Where a robot arm's round foot, 112 mm in diameter, rises through a 152 mm hole in a cart's sheet-metal top, a surround must hide the gap and press down a rubber gasket. The gasket lies on the sheet and stretches to the foot. The arm is already in place when the surround is fitted, and its 116 mm barrel turns 18 mm above the gasket, so the surround comes in two equal pieces; this is one of them. Each is held by two M3 screws into nuts under the sheet, 82 mm from the foot's axis and 60° either side of the piece's middle. Behind the foot the sheet ends 86.5 mm from that axis, and the rear panel's lip, 88.5 mm from it, stands 10 mm above the sheet. Expect massage oil, disinfectant and wiping. 400 pieces a year.

At 400 a year a mould for a simple cover is hard to repay, so I have it sintered in PA12 powder, which stands oil and disinfectant.

The half ring reaches from 56.7 to 88 mm radius, so it clears the foot by 0.7 mm and laps 12 mm over the sheet round the hole. At the rear, where the sheet ends, the lap is 10.5 mm, and the ring clears the panel's lip by only 0.5 mm. Only this outer rim is the full 10 mm high and presses on the gasket. Inside it a 2.5 mm roof bridges the gap, with 7.5 mm free below, because the gasket has no sheet under it there.

The screw heads sink into 6.5 mm counterbores 7 mm deep, which leaves 3 mm of nylon to clamp. The outer top edge has a 2 mm chamfer for the cloth. Each half stops 0.25 mm short of the middle, so the two never jam before the screws line up.

The brief's two screws, 60° either side of the middle, wouldn't press the gasket all round. Squeezed from 2 to 1.7 mm, rubber of 4 MPa pushes back with 7 N on each millimetre of rim, which over the 142 mm between the two would bow the nylon by 3 mm or more, ten times the squeeze. The middle of each half would lie loose, and oil could creep under. So each half has four screws, 24° and 72° either side of its middle, which cut the bow to 0.2 mm at most, between them and at the half's free ends. That is less than the squeeze, so the rubber stays pressed. I ask the designers of the sheet and the gasket to follow: eight nuts and eight holes round the whole ring instead of four, at these angles and still 82 mm from the axis. The arm reaches out low over the middle two screws of one half, so it is swung aside, with its base brake released, before they are driven.

The part in build123d (millimetres):

```python
"""Trim half. Half of the ring that closes the top round the arm's foot."""

import math
from collections import namedtuple
from types import SimpleNamespace
from build123d import *

BOARD_T = 1.6
STANDOFF_L = 10
TARGET_GAP = 0.5
SHIM_T = 1
HUB_WALL = 3.5
TUBE_STOP = 1.5
TRIM_D, TRIM_H, TRIM_SCREWS, TRIM_ANGLES, TOP_HOLE = 176, 10, 82, (-72, -24, 24, 72), 152


def joint_size(**sizes):
    """One size of joint. z runs from the housing's output face toward the cap, x toward the neck."""
    j = SimpleNamespace(**sizes)
    j.bore_r, j.race_r, j.race_w = j.bearing[0] / 2, j.bearing[1] / 2, j.bearing[2]
    j.cup_r = 1.27 * j.size  # a reducer's size is its flexspline's pitch diameter in tenths of an inch
    j.wave_r, j.gear_bore_r = j.cup_r - 0.9, round(j.cup_r + 1)
    j.end_r, j.lip_r = j.bore_r - 0.5, j.race_r - 2
    j.hub_r, j.tube_r = j.end_r + HUB_WALL, j.tube_d / 2
    j.front = j.cam_z - 5.5  # of the rotor shaft
    j.seal_z = j.gear_l - 2.5
    j.front_bearing = j.seal_z + j.shaft_seal[2] + 1
    j.stator_z = j.gear_l + j.race_w + 4
    j.rotor_z = j.stator_z + (j.stator_l - j.rotor_l) / 2
    j.shield_z = j.stator_z + j.stator_l + 3
    j.brake_z = j.shield_z + j.race_w + 3
    j.brake_top = j.brake_z + j.brake_l
    j.rear = j.brake_top + 3.3
    j.tube_bearing_z = j.rear + SHIM_T + 0.6
    j.target_z = j.tube_bearing_z + j.tube_bearing[2] + TARGET_GAP
    j.board_z = j.brake_z + j.post_l + 3
    j.tube_z = (TUBE_STOP + SHIM_T - j.gap - j.spigot_l, j.board_z - 2.4)
    j.boss_z = j.board_z + BOARD_T + STANDOFF_L
    j.seam_bore = round(0.977 * j.collar_r, 1)  # the seam ring is stretched on
    j.radial_z = j.gap + j.spigot_l / 2
    return j


LARGE = joint_size(
    name="Large", r=58, wall=4, neck_z=57, neck_r=56, neck_l=72, gap=7, seam_z=105, cap_z=131, cap_edge=9, window=31,
    gear_r=42.5, gear_l=39, flange_r=55, flange_z=(4.5, 12), ring_l=14, bolt_r=51, bolts=12, bolt=(4, 16), out_r=33, out_bolt_r=25, out_bolt=(5, 16), pilot_r=16, web=7,
    collar_r=54, spigot_r=49.5, spigot_l=13, pocket_r=40.5, radial=(4, 16), radials=8,
    bearing=(25, 37, 7), bearing_name="6805", seat_d=25.006, preload=150, stator_r=35, stator_l=24, rotor_r=21, rotor_l=20, tie_r=38.5, tie=(3, 55),
    cam_z=23, shaft_seal=(24, 32, 4), tube_seal=(17, 23, 3), tube_bearing=(17, 23, 4), tube_bearing_name="6703", gear_pin=(3, 12),
    shaft_bore=19, tube_d=17, tube_stock=17.2, tube_bore=14, brake_l=14, post_l=25, post_r=28.5, lead_hole=7, board_r=44, board_hole=8, board_flat=38, brake_socket=(28, -17), encoder_socket=(36, 312),
    size=25, build="high-torque hat type", ratio=120, motor_nm=1.3, rated=120, peak=180, watts=400, brake_nm=1.5, wire=2.4, plug_l=8, tube_mouth=19, neck_mouth=29, bus_pins=(-8, -3, 7.5), motor_pitch=3.5, pin_height=2.6,
    grams=dict(gear=(620, 430, 150), stator=330, rotor=110, brake=(270, 35), encoder=(12, 1.5, 3), tube_bearing=(2.8, 1.2)))
CLEAR = {2.5: 2.9, 3: 3.4, 4: 4.5, 5: 5.5, 6: 6.6, 8: 9}
DOWN = (0, 0, -1)
Bore = namedtuple("Bore", "at along d depth through tap thread sink counter ream", defaults=(True, 0, 0, 0, None, False))


def polar(r, angle, z=0):
    return (r * math.cos(math.radians(angle)), r * math.sin(math.radians(angle)), z)


def clearance(at, along, size, depth, **more):
    return Bore(at, along, CLEAR[size], depth, **more)


def mouth(hole, lift=0):
    """The place of a screw whose head lies on the hole's mouth."""
    return Plane(Vector(hole.at) - Vector(hole.along) * lift, z_dir=-Vector(hole.along)).location


def hole_solid(h):
    r, end = (h.tap or h.d) / 2, -h.depth
    if h.sink:
        wall = [(h.sink / 2, 0.5), (h.sink / 2, 0), (r, r - h.sink / 2)]
    elif h.counter:
        wall = [(h.counter[0] / 2, 0.5), (h.counter[0] / 2, -h.counter[1]), (r, -h.counter[1])]
    else:
        wall = [(r, 0.5)]
    if h.through:
        wall += [(r, end - 0.5), (0, end - 0.5)]
    else:
        wall += [(r, -h.thread), (h.d / 2, -h.thread)] if h.tap else []
        wall += [(h.d / 2, end), (0, end - h.d / 2 / math.tan(math.radians(70)))]
    face = Face(Wire.make_polygon([(x, 0, z) for x, z in [(0, 0.5), *wall]]))
    return Solid.revolve(face, 360, Axis.Z).moved(mouth(h))


def drill(holes):
    add([hole_solid(h) for h in holes], mode=Mode.SUBTRACT)


def chamfered(corners):
    """A closed outline; a corner with a third number is broken by that much."""
    points = []
    for before, corner, after in zip(corners[-1:] + corners[:-1], corners, corners[1:] + corners[:1]):
        here = Vector(corner[:2])
        points += [here + (Vector(other[:2]) - here).normalized() * corner[2] for other in (before, after)] if len(corner) > 2 else [here]
    return [(p.X, p.Y) for p in points]


def outline(corners, plane=Plane.XY):
    """A sketch through corners; a corner with a third number is rounded with that radius."""
    with BuildSketch(plane) as sketch:
        with BuildLine():
            Polyline(*[c[:2] for c in corners], close=True)
        make_face()
        for c in (c for c in corners if len(c) > 2):
            fillet(sketch.vertices().sort_by_distance((c[0], c[1], 0))[0], c[2])
    return sketch.sketch


def section(corners):
    """The half section (radius, z) of a round piece."""
    return outline(chamfered(corners), Plane.XZ)


def trim_holes():
    """Close enough together that the rim doesn't bow off the gasket between them."""
    return [clearance(polar(TRIM_SCREWS, a, TRIM_H), DOWN, 3, TRIM_H, counter=(6.5, 7)) for a in TRIM_ANGLES]


inner = LARGE.neck_r + 0.7
with BuildPart() as part:
    revolve(section([(TOP_HOLE / 2, 0), (TRIM_D / 2, 0), (TRIM_D / 2, TRIM_H, 2), (inner, TRIM_H), (inner, TRIM_H - 2.5), (TOP_HOLE / 2, TRIM_H - 2.5)]), Axis.Z)
    split(bisect_by=Plane.YZ.offset(0.25), keep=Keep.TOP)
    drill(trim_holes())

result = part.part
```
